Right front leg of a child's chair, leaning back 22°; seat and footrest fit it at nine heights. Positions: (back, up), mm, from its centre line at the floor.
- Boards 21 thick, 7.75 deep; undersides 174 to 526 up, every 44.
- Below each, a clamp tongue 7 deep, top 22.5 under the board. Its 8 mm peg stands 4 proud and slides 24, centred 112 back at underside 350; each step up adds 17.8, each step down takes 6.
- Stretcher Ø28, 4 deep (32, 80). Guard end 68 high, 4 deep, from 658 up. Back rails 18 × 56, 12 deep, tilted 12° (301, 759), (268, 605).
- M6 bolts: stretcher, upper rail, and centre line at 360.5, 536.5, 702 up.
- Rear tenons 43.9 × 7.9 × 25: (75, 57), (235, 454), centred 12.5 and 16 from the inner face.
- 500 N on a board, 132 before the leg.
- 3 mm pad underfoot; 5,000 yearly.

Boards and clamp tongues share one ladder of grooves, so I need ten: nine for boards and one below for the last tongue. Each is 21.5 mm high and 8 mm deep, and runs out at both edges so that boards slide and the cutter passes straight through.

The piece is varnished beech, 25 mm thick, with the grain along it. That leaves 17 mm behind the grooves and 13 mm behind the back rails. At 96 mm wide, a load 132 mm ahead presses the front of a land with about 500 × 227 / 95 = 1,200 N. If the first 20 mm carries it, and the notch leaves 18 mm of the land's height, shear is 1,200 / (20 × 18), about 3.3 MPa.

Notches under the lands stop the pegs. The back rail pockets are snug across but 0.5 mm longer than the rails are high, for swelling. Bolt heads sit in 90° countersinks. Above 560 mm the leg tapers to a 32 mm radius top at 800 mm. Both faces are routed, then the rear edge is mortised.

CAD program (FreeCAD, mm):

```python
"""Right upright, lying with its grain along X, its front toward +Y and its inner face at z = 0.
Its origin is where its centre line meets the floor. Places in the side view are the chair's (y, z), where that point is (-210, 0)."""

from math import asin, atan2, cos, hypot, radians, sin, tan
import FreeCAD as App
import Part
from FreeCAD import Vector

SIDE = 25
LEAN = 22
EDGE = 2
UPRIGHT_Y, UPRIGHT_W, HEIGHT, TOP_R, KNEE_Z, KNEE_R = -210, 96, 800, 32, 560, 600  # it tapers above the knee
LEG_Y, LEG_W, TOE_R = 219, 70, 8
RAIL_Z = 57
PAD_T = 3
TENON_W = 44
TENON_T = 8
TENON_L = 25
LOOSE_S, LOOSE_IN = 64, 16  # down from the leg's tip, and in from the inner face, clear of the grooves
BOARD, PLAY, GROOVE_D, GROOVE_Z, PITCH, GROOVES, FOOT_GROOVE = 21, 0.5, 8, 130, 44, 10, 5
LAND = PITCH - BOARD - PLAY
FOOT_Z, SEAT_Z = GROOVE_Z + FOOT_GROOVE * PITCH, GROOVE_Z + (GROOVES - 1) * PITCH
CLEAT_Y = -34
DOWEL_D = 8
DEPTH = 24  # a board's travel between the ends of a stop notch
FOOT_STEP = 6  # under the footrest the notches step forward only so much, which keeps it over the chair's feet
FRONT_Z, FRONT_D = 80, 28
HOUSING, BACK_HOUSING, FIT, SNUG = 4, 12, 0.5, 0.1  # all four bottom in their housings; the back rails are tapped home
BOLT_HOLE = 6.6
BOLT_HEAD = 13.4
BACK_Y, BACK_Z, RECLINE = 82, 761, 12
BACK_H, BACK_T, BACK_R, BACK_PITCH = 56, 18, 8, 158
GUARD_Z = 658
GUARD_H = 68
GUARD_BOLT_Z = 702
COS = cos(radians(LEAN))
TAN = tan(radians(LEAN))
ALONG = App.Rotation(Vector(0, 0, 1), 90 - LEAN)
UPRIGHT = App.Placement(Vector(UPRIGHT_Y, 0, 0), ALONG)
HEEL_Y, TOE_Y = UPRIGHT_Y + UPRIGHT_W / 2 / COS, LEG_Y - LEG_W / 2 / COS
RAIL_Y, RAIL_L = (HEEL_Y + TOE_Y) / 2, TOE_Y - HEEL_Y - 2 * RAIL_Z * TAN
TIP_Z = (TOE_Y + LEG_W / COS - HEEL_Y) / 2 / TAN
TIP = App.Placement(Vector(HEEL_Y + TIP_Z * TAN, TIP_Z, 0), ALONG)
TOP_JOINT = TIP * App.Placement(Vector(-LOOSE_S, 0, 0), App.Rotation())
FRONT_JOINT = App.Placement(Vector(RAIL_Y - RAIL_L / 2, RAIL_Z, 0), ALONG)
UPRIGHT_MORTISES = [(FRONT_JOINT, SIDE / 2), (TOP_JOINT, LOOSE_IN)]
FRONT_BOLT, FOOT_BOLT, SEAT_BOLT, GUARD_BOLT = (
    (UPRIGHT_Y + z * TAN, z) for z in (FRONT_Z, FOOT_Z + BOARD / 2, SEAT_Z + BOARD / 2, GUARD_BOLT_Z))
BACK_RAILS = [App.Placement(Vector(BACK_Y, BACK_Z, 0), App.Rotation(Vector(0, 0, 1), -RECLINE))
              * App.Placement(Vector(BACK_T / 2, -y, 0), App.Rotation())
              for y in (0, BACK_PITCH)]
UPRIGHT_BOLTS = [FRONT_BOLT, FOOT_BOLT, SEAT_BOLT, GUARD_BOLT, (BACK_RAILS[0].Base.x, BACK_RAILS[0].Base.y)]
FOOT_CLEAT = (FOOT_BOLT[0] + CLEAT_Y, FOOT_Z)
STOP_NOTCHES = [(FOOT_CLEAT[0] + k * (PITCH * TAN if k > 0 else FOOT_STEP), FOOT_Z + k * PITCH - LAND + FIT)
                for k in range(1 - FOOT_GROOVE, GROOVES - FOOT_GROOVE)]
FAR = 600  # a length that runs clear past a piece


def side_view(member, shape):
    """A shape placed in the chair's side view, brought to an upright or leg, whose X runs along its grain and whose inner face is z = 0."""
    moved = shape.copy()
    moved.Placement = member.inverse() * shape.Placement
    return moved


def line(a, b):
    return Part.LineSegment(Vector(*a, 0), Vector(*b, 0)).toShape()


def arc(a, b, c):
    return Part.Arc(Vector(*a, 0), Vector(*b, 0), Vector(*c, 0)).toShape()


def slot(length, width, depth, x=0, y=0):
    """A round-ended slot along X, centred on (x, y) and rising from z = 0"""
    r = width / 2
    left, right = x - length / 2 + r, x + length / 2 - r
    outline = Part.Wire([
        line((left, y - r), (right, y - r)),
        arc((right, y - r), (right + r, y), (right, y + r)),
        line((right, y + r), (left, y + r)),
        arc((left, y + r), (left - r, y), (left, y - r)),
    ])
    return Part.Face(outline).extrude(Vector(0, 0, depth))


def mortise(member, joint, inward):
    """A round-ended mortise to both sides of a joint line, 1 deeper than the tenon"""
    room = slot(TENON_W, TENON_T, 2 * (TENON_L + 1))
    room.Placement = joint * App.Placement(Vector(0, TENON_L + 1, inward), App.Rotation(Vector(1, 0, 0), 90))
    return side_view(member, room)


def upright_outline():
    knee, top = KNEE_Z / COS, (HEIGHT - TOP_R) / COS
    half = UPRIGHT_W / 2
    taper = atan2(half, top - knee) - asin(TOP_R / hypot(top - knee, half))
    touch_x, touch_y = top + TOP_R * sin(taper), TOP_R * cos(taper)
    bend = KNEE_R * tan(taper / 2)
    bend_x, bend_y = knee + bend * cos(taper), half - bend * sin(taper)
    mid_x, mid_y = knee - bend + KNEE_R * sin(taper / 2), half - KNEE_R * (1 - cos(taper / 2))
    heel, toe = (PAD_T / COS + half * TAN, -half), (PAD_T / COS - half * TAN, half)
    return Part.Wire([
        line(heel, (knee - bend, -half)),
        arc((knee - bend, -half), (mid_x, -mid_y), (bend_x, -bend_y)),
        line((bend_x, -bend_y), (touch_x, -touch_y)),
        arc((touch_x, -touch_y), (top + TOP_R, 0), (touch_x, touch_y)),
        line((touch_x, touch_y), (bend_x, bend_y)),
        arc((bend_x, bend_y), (mid_x, mid_y), (knee - bend, half)),
        line((knee - bend, half), toe),
        line(toe, heel),
    ])


def make_right_upright():
    upright = Part.Face(upright_outline()).extrude(Vector(0, 0, SIDE))
    corners = [e for e in upright.Edges if e.BoundBox.ZLength > SIDE / 2]
    corners.sort(key=lambda e: e.CenterOfMass.x)
    upright = upright.makeFillet(TOE_R, corners[:2])
    upright = upright.makeFillet(EDGE, [e for e in upright.Edges if e.BoundBox.ZLength < SIDE / 2])

    grooves = [
        Part.makeBox(FAR, BOARD + PLAY, GROOVE_D, Vector(-FAR / 2, GROOVE_Z + k * PITCH, 0))
        for k in range(GROOVES)
    ]
    # under each land, for a cleat's dowel
    notches = [slot(DEPTH + DOWEL_D, DOWEL_D, GROOVE_D, y, z) for y, z in STOP_NOTCHES]
    upright = upright.cut([side_view(UPRIGHT, groove) for groove in grooves])
    upright = upright.cut([side_view(UPRIGHT, notch) for notch in notches])

    # the rails have room to swell in height
    width, height = BACK_T + SNUG, BACK_H + FIT
    back_housing = Part.makeBox(width, height, BACK_HOUSING, Vector(-width / 2, -height / 2, 0))
    back_housing = back_housing.makeFillet(
        BACK_R, [e for e in back_housing.Edges if e.BoundBox.ZLength > BACK_HOUSING / 2])
    for rail in BACK_RAILS:
        back_housing.Placement = rail
        upright = upright.cut(side_view(UPRIGHT, back_housing))

    # housings for the guard and the front stretcher
    guard = Part.makeBox(FAR, GUARD_H + PLAY, HOUSING, Vector(-FAR / 2, GUARD_Z, 0))
    stretcher = Part.makeCylinder((FRONT_D + FIT) / 2, HOUSING, Vector(*FRONT_BOLT, 0))
    upright = upright.cut(side_view(UPRIGHT, guard)).cut(side_view(UPRIGHT, stretcher))

    sink = (BOLT_HEAD - BOLT_HOLE) / 2
    for y, z in UPRIGHT_BOLTS:
        hole = Part.makeCylinder(BOLT_HOLE / 2, SIDE, Vector(y, z, 0))
        head = Part.makeCone(BOLT_HOLE / 2, BOLT_HEAD / 2, sink, Vector(y, z, SIDE - sink))
        upright = upright.cut(side_view(UPRIGHT, hole)).cut(side_view(UPRIGHT, head))
    for at in UPRIGHT_MORTISES:
        upright = upright.cut(mortise(UPRIGHT, *at))
    return upright.removeSplitter()


result = make_right_upright()
Part.show(result)
```
